- Job: carries the pressing roller's tyre on a seam welder, drives it, and drives a round hold-down belt beside it.
- Datum: x = 0 at the tyre's outer face, along the axle.
- Tyre: silicone, 100 mm outside, 84 mm bore, x = 0 to 42, glued to the hub.
- Belt: 8 mm round, centred at x = 47. On the hub its outer face must move at the tyre's surface speed.
- Axle: 12 mm journal from x = 8, with a 4 × 4 × 20 mm key centred at x = 34 and an M5 thread in its end. A clamping washer, 20 mm across, and a screw head need 6 mm of depth.
- At x = 60 it clamps a bearing's inner ring, 17.1 mm outside. A fixed flange stands at x = 56, with a 22 mm hole round the axle.
- A cover disc goes on the outer face with two M4 screws on a 30 mm radius.
- Torque 4.4 N m, peak 7.4. 1,000 a year.

Everything here is round and must run true to the bore, so the hub is turned from 6061, with bore, rim, belt groove and bearing collar in one chucking.

The groove holds the belt's centre at a 46 mm radius. Its outer face then runs at 50 mm, like the tyre. The rim beside the tyre seat rises to 45 mm radius, which also gives the tyre a shoulder.

The rim ends at x = 55, 1 mm short of the fixed flange. Only a 17 mm collar goes on to x = 60, so that it touches the inner ring alone. A recess 7.5 mm deep hides washer and screw head under the cover disc.

At peak torque the key presses with 7.4 / 0.006 = 1,230 N on 16 × 1.5 mm, about 51 MPa, which 6061 bears easily. A ring-shaped relief 33 mm deep takes out 0.3 kg and leaves 6 mm under the tyre.

The part in build123d (millimetres):

```python
"""Roller hub, turned about z: z here is the brief's x, from the tyre's outer face toward the bearing."""

import math
from build123d import *

RIGHT = (1, 0, 0)
UP = (0, 0, 1)
DOWN = (0, 0, -1)
CUT = Mode.SUBTRACT
PITCH = {2: 0.4, 3: 0.5, 4: 0.7, 5: 0.8, 6: 1, 8: 1.25, 10: 1.5, 12: 1.75}
TAP_DRILL = {2: 1.6, 3: 2.5, 4: 3.3, 5: 4.2, 6: 5, 8: 6.8, 10: 8.5}
POINT = 0.3  # height of a 118 degree drill's point, in diameters
KEYWAYS = {10: (3, 1.8, 1.4), 12: (4, 2.5, 1.8)}  # DIN 6885 by shaft: width, depth in the shaft and in the hub


def seat(point, out=UP, across=None):
    """A place whose z axis points out of the face that a fastener or a round piece sits on."""
    return Location(Plane(origin=point, x_dir=across or (UP if abs(out[0]) > 0.9 else RIGHT), z_dir=out))


def polar(radius, angle, centre=(0, 0)):
    return centre[0] + radius * math.cos(math.radians(angle)), centre[1] + radius * math.sin(math.radians(angle))


ROLLER_D, ROLLER_W, TYRE_BORE, AXLE_D = 100, 42, 84, 12
AXLE_X = 8
HUB_WEB = 22
FLANGE_X = 56
BEARING_X = (60, 153)
CORD_D = 8
CORD_X = 47
DISC_HOLES = [polar(30, angle) for angle in (8, 188)]


def outline(plane, points, radius=0, inset=0):
    """A sketch of straight sides, with rounded corners."""
    area = sum(a[0] * b[1] - b[0] * a[1] for a, b in zip(points, [*points[1:], points[0]]))
    with BuildSketch(plane) as sketch:
        Polygon(*(points if area > 0 else points[::-1]), align=None)
        if inset:
            offset(amount=-inset, kind=Kind.INTERSECTION)
        if radius:
            fillet(sketch.vertices(), radius)
    return sketch.sketch


def turned(points, mode=Mode.ADD):
    """Revolves a half section of (radius, z) about z."""
    revolve(outline(Plane.XZ, points), Axis.Z, mode=mode)


def block(x, y, z, mode=Mode.ADD):
    with Locations((x[0], y[0], z[0])):
        Box(x[1] - x[0], y[1] - y[0], z[1] - z[0], align=Align.MIN, mode=mode)


def rounds(places, d, z0, z1, mode=Mode.ADD):
    """A round boss at each place, from z0 to z1 along the place's axis."""
    with Locations(*places), Locations((0, 0, (z0 + z1) / 2)):
        Cylinder(d / 2, abs(z1 - z0), mode=mode)


def holes(places, d, z0, z1):
    rounds(places, d, z0, z1, CUT)


def drilled(places, d, depth):
    """Blind holes that end in the drill's point."""
    holes(places, d, -depth, 0)
    with Locations(*places), Locations((0, 0, -depth - POINT * d / 2)):
        Cone(0, d / 2, POINT * d, mode=CUT)


def tapped(places, m, depth):
    """Blind threads; the tap drill goes three pitches further."""
    holes(places, m, -depth, 0)
    drilled(places, TAP_DRILL[m], depth + 3 * PITCH[m])


def keyway(z0, z1, bore=AXLE_D):
    """DIN 6885 keyway in a hub."""
    width, _, depth = KEYWAYS[bore]
    block((0, bore / 2 + depth), (-width / 2, width / 2), (z0, z1), CUT)


def belt_groove(pitch_d, z):
    with Locations((0, 0, z)):
        Torus(pitch_d / 2 + 0.2, CORD_D / 2 + 0.2, mode=CUT)


r, bore, rim, face, end, floor = TYRE_BORE / 2, AXLE_D / 2, 45, FLANGE_X - 1, BEARING_X[0], AXLE_X - 0.5
with BuildPart() as hub:
    turned([(12.5, 0), (r - 1, 0), (r, 1), (r, ROLLER_W), (rim, ROLLER_W), (rim, face - 1), (rim - 1, face), (8.5, face), (8.5, end),
            (bore + 0.5, end), (bore, end - 0.5), (bore, floor), (12, floor), (12, 0.5)])
    turned([(15, face), (15, HUB_WEB), (36, HUB_WEB), (36, face)], CUT)  # relief
    belt_groove(ROLLER_D - CORD_D, CORD_X)
    keyway(0, end)
    tapped([seat((x, y, 0), DOWN) for x, y in DISC_HOLES], 4, 9)

result = hub.part
```
